On each side of an 80 kg patrol robot, this part hangs a wheel's bearing housing from the steel frame; 200 are needed a year. Measured from the axle's centre, the frame rail's flat inner wall stands from 60 to 90 mm above it, and the housing comes from inboard with an 86 mm flange, a 59.85 mm nose that passes through, four M6 threads on a 74 mm circle (one straight up) and four M5 gearbox screws on a 70 mm circle, 45 degrees from them. The wheel's centre lies 93 mm outboard of the rail's wall and can jolt upwards with 900 N, the drive torque peaks at 45 N m, and nothing may reach lower than 60 mm below the axle, outdoors in wet and grit.

The wheel's jolt tries to bend this part out of its plane, so thickness decides. I use 8 mm S235 plate, which welds to the steel rail. It laps the rail's wall by 24 of its 30 mm and leaves 6 mm above for a fillet weld.

The jolt acts 97 mm from the plate's middle, so the moment is 900 x 97 = 87 N m. Between flange and rail the plate is about 125 mm wide, which gives 87,000 / (125 x 8² / 6) = 65 MPa, well under the 235 MPa yield.

It tapers from 130 mm wide at the rail to 96 at the foot, with 30 mm corners, and ends 48 mm below the axle, 5 beyond the housing's flange. The laser cuts the outline. The 60 mm seat is bored afterwards, because it centres the housing. The M6 and M5 holes are plain clearance holes of 6.6 and 5.5 mm. Powder coat follows welding, with the 60 mm seat plugged: a coat of 0.08 mm would take 0.16 mm off the bore, and the housing's nose has only 0.15 mm of play. The bare seat is greased when the housing goes in.

CAD program (CadQuery, mm):

```python
"""Drive plate."""

import cadquery as cq

CLEAR = {2: 2.4, 3: 3.4, 4: 4.5, 5: 5.5, 6: 6.6, 8: 9}
FRAME_Z = 210
TYRE_D = 300
AXLE_Z = TYRE_D / 2
GEARBOX_PCD = 70
DRIVE_PLATE_T, DRIVE_PLATE_W, DRIVE_PLATE_LAP = 8, 130, 24  # lapped on the rail's inner wall
HOUSING_D = 86
HOUSING_NOSE_D = 60
HOUSING_PCD = 74

high, low = FRAME_Z - AXLE_Z, -HOUSING_D / 2 - 5
plate = (
    cq.Workplane("XY")
    .polyline([
        (-low, low),
        (DRIVE_PLATE_W / 2, high),
        (DRIVE_PLATE_W / 2, high + DRIVE_PLATE_LAP),
        (-DRIVE_PLATE_W / 2, high + DRIVE_PLATE_LAP),
        (-DRIVE_PLATE_W / 2, high),
        (low, low),
    ])
    .close()
    .extrude(DRIVE_PLATE_T)
    .edges("|Z and <Y").fillet(30)
    .edges("|Z and >Y").fillet(5)
    .faces(">Z").workplane(origin=(0, 0, 0))
    .hole(HOUSING_NOSE_D)
    .polarArray(HOUSING_PCD / 2, 0, 360, 4).hole(CLEAR[6])
    .polarArray(GEARBOX_PCD / 2, 45, 360, 4).hole(CLEAR[5])
)

result = plate
```
